A two-pole breaker has two handles on one axle line, and a single bar over both must make them move as one. Sizes: a outward from the axle along the levers, b across them, z from the product's middle.

- Levers at z ±13.5 are 13.5 wide and 4.6 thick. The lower prong ends at a 11.05. The upper one springs, ends at a 11.75, and has a 0.45 mm barb whose catch face is at a 10.5.
- The lever at z −13.5 holds a lock plate, 13.4 wide and 2 thick, with a 6.2 mm wide tab on top. It slides out through the bar. Its shoulders are 17.6 mm across, start at a 6.3 and must be stopped after 2.9 mm.
- The case's round cheeks have a radius of 8.5; the bar passes them through 82°, down from ON, where the levers point 45° above straight forward.
- One finger pushes with up to 30 N, anywhere along it.
- It stays within the 54 mm case width.
- Volume: 200,000 a year; flame-retardant.

The bar is a hollow moulding in PA6 V0, 52 mm long with walls of about 1.3 mm. A solid bar of this section would sink and cool slowly.

Its channel is 4.7 mm wide, 0.05 more than the levers on each side, so both handles follow with little lost motion. Windows in the upper wall begin at a 10.4. That leaves a 1.2 mm strip along the edge, and the barbs catch behind it with a bite of 0.4 mm. At the lever with the lock, the tab's opening runs out through the edge, so that the bar can be pushed on over the tab. It cuts the strip there into two stubs of 3.7 mm, and the barb holds on these alone.

The inner edge lies at a 9.2. There it clears the case's cheeks by 0.7 mm, and it stops the lock plate's shoulders after 9.2 − 6.3 = 2.9 mm.

Four cross ribs stiffen the channel. Two of them stand 0.25 mm beside the lever with the lock and so keep the bar from shifting sideways. Their inner ends are also what stops the lock plate's shoulders, which reach 1.8 mm over each.

The lock plate leaves through a slot of 13.6 × 2.2 mm, with a 6.4 mm wide opening above it for the tab. Five low ridges along the front give the finger grip.

CAD program (FreeCAD, mm):

```python
"""Tie bar. About the axle, with x along a."""

import FreeCAD as App
import Part
from FreeCAD import Vector
from math import atan2, cos, degrees, dist, hypot, radians, sin, sqrt, tan


def polar(r, angle, centre=(0, 0)):
    return centre[0] + r * cos(radians(angle)), centre[1] + r * sin(radians(angle))


def heading(a, b):
    return degrees(atan2(b[1] - a[1], b[0] - a[0]))


PITCH = 27
DRAFT = 0.6
PLAY = 0.1
HALF = PITCH / 2
LEVER = 45
LEVER_HALF = 6.75
LEVER_B = 2.3
BAR_HALF, RIBS_HALF, BAR_A, BAR_FACE, BAR_WALL = 26, 22.3, 9.2, 10.6, 1.3
RIB_FIRST, RIB_PITCH, RIB_COUNT, RIB_HIGH = 7.1, 1, 5, 0.4
LOCK_B = 1.0
LOCK_HALF = 6.7
TAB_HALF = 3.1
ROOF = (BAR_FACE - BAR_WALL) * sqrt(2)  # the bar's roof is the line a = b + ROOF


def turn_at(a, b, c):
    return (heading(b, c) - heading(a, b) + 180) % 360 - 180


def outline(*corners):
    """A face through corners (x, y) or (x, y, radius)."""
    marks = []
    for a, b, c in zip(corners[-1:] + corners[:-1], corners, corners[1:] + corners[:1]):
        r, turn = b[2] if len(b) > 2 else 0, turn_at(a, b, c)
        back, inward = r * tan(radians(abs(turn) / 2)), heading(a, b) + turn / 2 + (90 if turn > 0 else -90)
        marks.append([polar(back, heading(b, a), b), polar(hypot(r, back) - r, inward, b), polar(back, heading(b, c), b)])
    edges = []
    for m, n in zip(marks, marks[1:] + marks[:1]):
        if dist(m[0], m[2]) > 1e-6:
            edges.append(Part.Arc(*[Vector(x, y, 0) for x, y in m]).toShape())
        if dist(m[2], n[0]) > 1e-6:
            edges.append(Part.LineSegment(Vector(*m[2], 0), Vector(*n[0], 0)).toShape())
    return Part.Face(Part.Wire(edges))


def slab(face, z0, z1):
    return face.translated(Vector(0, 0, z0)).extrude(Vector(0, 0, z1 - z0))


def on_face(forward, up):
    """From forward and up of the axle, switched ON, to a and b."""
    return polar(hypot(forward, up), degrees(atan2(up, forward)) - LEVER)


def bar_section(ribbed):
    flank = LEVER_B + BAR_WALL
    if not ribbed:
        return outline((BAR_A, -flank), (*on_face(BAR_FACE, BAR_FACE - (flank - 0.03) * sqrt(2)), 1.5), (*on_face(BAR_FACE, 15.5), 1.5), (BAR_A, flank))
    ribs = [(*on_face(BAR_FACE + out, RIB_FIRST + RIB_PITCH * (k + up)), r) for k in range(RIB_COUNT) for out, up, r in ((0.02, 0, 0), (RIB_HIGH + 0.12, 0.62, 0.25))]
    return outline(on_face(BAR_FACE - 0.5, RIB_FIRST), *ribs, on_face(BAR_FACE + 0.1, RIB_FIRST + RIB_PITCH * RIB_COUNT),
                   (*on_face(BAR_FACE + 0.35, 16), 1.55), (BAR_A, flank + 0.08), (BAR_A, flank - 0.5), (14.6, 2.6))


def out_of_bar(b0, z0, b1, z1, a0, a1):
    """A rectangle in (b, z), drawn out along a from a0 to a1, narrowing toward a1 by the draft."""
    inset = abs(a1 - a0) * tan(radians(DRAFT))
    low, high = (0, inset) if a0 < a1 else (inset, 0)
    # the wedge tapers along its y; the turn takes its x, y, z to z, a, b
    wedge = Part.makeWedge(z0 + low, min(a0, a1), b0 + low, b0 + high, z0 + high,
                           z1 - low, max(a0, a1), b1 - low, b1 - high, z1 - high)
    return wedge.rotated(Vector(0, 0, 0), Vector(1, 1, 1), -120)


def bar_body():
    return [slab(bar_section(ribbed), -half - 1, half + 1).common(out_of_bar(-6, -half, 6, half, BAR_A, 18))
            for ribbed, half in ((False, BAR_HALF), (True, RIBS_HALF))]


def bar_windows():
    return [Part.makeBox(12.2 - 10.4, 5 - (LEVER_B - 0.1), 2 * (LEVER_HALF + PLAY), Vector(10.4, LEVER_B - 0.1, z - LEVER_HALF - PLAY))
            for z in (-HALF, HALF)]


def lock_slots():
    return [out_of_bar(-LOCK_B - PLAY, -HALF - LOCK_HALF - PLAY, LOCK_B + PLAY, -HALF + LOCK_HALF + PLAY, 18, 11),
            out_of_bar(0, -HALF - TAB_HALF - PLAY, 5, -HALF + TAB_HALF + PLAY, 18, 8)]


gap = LEVER_B + 0.05
plain, ribbed = bar_body()
tie = plain.fuse(ribbed).removeSplitter()
channel = slab(outline((8, -gap - 0.02), (ROOF - gap, -gap + 0.02), (ROOF + gap, gap - 0.06, 0.6), (8, gap + 0.02)), -BAR_HALF - 1, BAR_HALF + 1)
rooms = [(-28, -22.8), (-20.5, -6.5), (-4.6, -0.6), (0.6, 23.1), (24.3, 28)]  # cross ribs stay between
for z0, z1 in rooms:
    tie = tie.cut(channel.common(out_of_bar(-4, z0, 4, z1, 8, 17)))
for opening in lock_slots() + bar_windows():
    tie = tie.cut(opening)

result = tie.removeSplitter()
Part.show(result)
```
